Between a press's upright and the steel plate that squares the work there is a gap of 41 mm. Design the piece that fills it and passes the force. The press has two uprights, so 24 a year.

Zero is the centre of the screw pattern. M10 screws pass at 40 mm to either side, at heights of ±105 and ±315. Two 10 mm dowels pass on the centre line at ±210. On the upright's side, leave 2 mm for a cast bed.

The flat of one upright runs from 100 mm behind the centre line to 60 in front, that of the other from 66 behind to 94 in front. The same piece must suit both. The press pushes with 13.3 kN, which a shallow workpiece applies as far as 187 mm behind the centre line.

The flat that both uprights share runs from 66 behind to 60 in front, so the spacer is 120 mm wide, centred on the screws. Taking nearly all of it matters, because a shallow workpiece pushes outside the spacer. The force then acts 127 mm beyond its rear edge and tries to lever the joint open. The front row of screws, 100 mm from that edge, takes about 16 kN in all; even one M10 alone would hold that. A narrower piece would raise that.

It is 39 mm thick: 41 less the bed. At 720 mm long it reaches 45 mm past the end screws.

S235 flat bar is sawn to length and faced on both sides, so the plate stays parallel to the cast bed. The screws get eight 11 mm holes, which leave play for levelling. The two dowel bores are reamed to 10 mm and fix the position afterwards.

The model, in build123d:

```python
"""Column spacer. x runs toward the upright, from 34 at the squaring plate's back; y runs to the front, z up. The centre of the screw pattern lies at y = 120, z = 1035."""

from build123d import *

BED_T = 2
DOWEL_D = 10
FACE_OUT = 75  # from the face that touches the work to the upright
FACE_T = 10
SQUARE_T = 24
SQUARE_BACK = FACE_T + SQUARE_T
SPACER_Y, SPACER_Z = (60, 180), (675, 1395)
MODULE_BOLTS = [(y, z) for y in (80, 160) for z in (720, 930, 1140, 1350)]
MODULE_DOWELS = [(sum(SPACER_Y) / 2, z) for z in (825, 1245)]  # reamed on into the upright once the squaring plates on both uprights are level
CLEAR = {4: 4.5, 5: 5.5, 6: 6.6, 8: 9, 10: 11, 12: 13.5}
LEAD_IN = 0.5
DOWN = (Align.CENTER, Align.CENTER, Align.MAX)
WAY = {sign + name: Vector(*(float(sign + "1") * (name == other) for other in "XYZ")) for sign in "+-" for name in "XYZ"}


def on(face, level, points=((0, 0),), across=None):
    """Places on the face that looks along +X, -Y, ...; points give the other two coordinates in their order, and z looks out of the face."""
    k = "XYZ".index(face[1])
    return [Plane((*p[:k], level, *p[k:]), x_dir=WAY[across or ("+Y" if k == 0 else "+X")], z_dir=WAY[face]).location for p in points]


def block(xs, ys, zs, mode=Mode.ADD):
    with Locations((sum(xs) / 2, sum(ys) / 2, sum(zs) / 2)):
        Box(abs(xs[1] - xs[0]), abs(ys[1] - ys[0]), abs(zs[1] - zs[0]), mode=mode)


def turned(profile, place=Location(), mode=Mode.ADD):
    """Revolves (diameter, z) points about the z axis of place."""
    with BuildSketch(Plane(place * Plane.XZ.location), mode=Mode.PRIVATE) as shape:
        with BuildLine():
            Polyline(*dict.fromkeys((d / 2, z) for d, z in profile), close=True)
        make_face()
    revolve(shape.sketch, Axis(place), mode=mode)


def drill(places, d, depth):
    with Locations(*places):
        Cylinder(d / 2, depth, align=DOWN, mode=Mode.SUBTRACT)


def bore(places, d, depth, both=True):
    """A fitting bore with a lead-in at both mouths, or at the near one."""
    far = [(d, LEAD_IN - depth), (d + 2 * LEAD_IN, -depth)] if both else [(d, -depth)]
    for place in places:
        turned([(0, 0), (d + 2 * LEAD_IN, 0), (d, -LEAD_IN), *far, (0, -depth)], place, Mode.SUBTRACT)


back = FACE_OUT - BED_T
with BuildPart() as spacer:
    block((SQUARE_BACK, back), SPACER_Y, SPACER_Z)
    drill(on("+X", back, MODULE_BOLTS), CLEAR[10], back - SQUARE_BACK)
    bore(on("+X", back, MODULE_DOWELS), DOWEL_D, back - SQUARE_BACK)

result = spacer.part
```
